- Purpose: the bottom plate of a manipulator's head, joining its two upright side plates to the turning deck below.
- Datum: slewing axis on the deck's top face, x toward the arm.
- Side plates: 25 thick, inner faces 174 apart, from x = -132 to 120.
- Deck: M16 threads at (-150, ±80) and (95, ±58). It reaches from x = -172 to 125 and is 230 wide.
- Eight M16 cap screws, heads 24 across and 16 high, stand on the deck on a 130 circle. They must stay within reach, and an air hose rises in the middle.
- Load: 12.3 kN m, tipping toward +x.
- Yearly need: 20.

The plate must spread the side plates' pull to four screws and leave the middle open. A 160 mm hole clears the deck's screw heads, which reach out to 77 mm from the axis.

Tipping about the front edge, the two rear screws hold 12.3 kN m / 0.27 m = 45.6 kN. They sit 18 mm behind the side plates, which pull on the sole only near its two edges, so I count just the 25 mm in line with each: the overhang bends with 45,600 x 18 / (2 x 25 x 20² / 6) = 246 N/mm2, and S355 of this thickness yields at 345. At 10 mm thick it would be 985, far past yield, and the overhang would bend eight times as far; I take 20 mm.

The width of 224 matches the side plates' outer faces, and the length of 292 runs from the deck's rear edge to their front. The four screw holes are 17.5, which leaves play to square the head up on the deck.

It is S355 plate, laser-cut in one pass with all its holes, because the side plates are welded on and no face needs machining.

The model, in FreeCAD:

```python
"""Head sole."""

import FreeCAD as App
import Part
from FreeCAD import Vector

CLEAR = {5: 5.5, 6: 6.6, 8: 9, 10: 11, 12: 13.5, 16: 17.5}
DECK_BACK = -172
HEAD_SOLE_T, HEAD_SOLE_HOLE = 20, 160
HEAD_BOLTS = ((-150, 80), (-150, -80), (95, 58), (95, -58))
HEAD_IN = 87
SIDE_T = 25
HEAD_OUT = HEAD_IN + SIDE_T
HEAD_FRONT = 120


def circles(d, *places):
    """Round holes through the sole."""
    return [Part.makeCylinder(d / 2, HEAD_SOLE_T + 2, Vector(x, y, -1)) for x, y in places]


sole = Part.makeBox(HEAD_FRONT - DECK_BACK, 2 * HEAD_OUT, HEAD_SOLE_T, Vector(DECK_BACK, -HEAD_OUT, 0))
corners = [e for e in sole.Edges if abs(e.CenterOfMass.z - HEAD_SOLE_T / 2) < 1e-6]
sole = sole.makeFillet(8, corners)
sole = sole.cut(circles(HEAD_SOLE_HOLE, (0, 0)) + circles(CLEAR[16], *HEAD_BOLTS))

result = sole
Part.show(result)
```
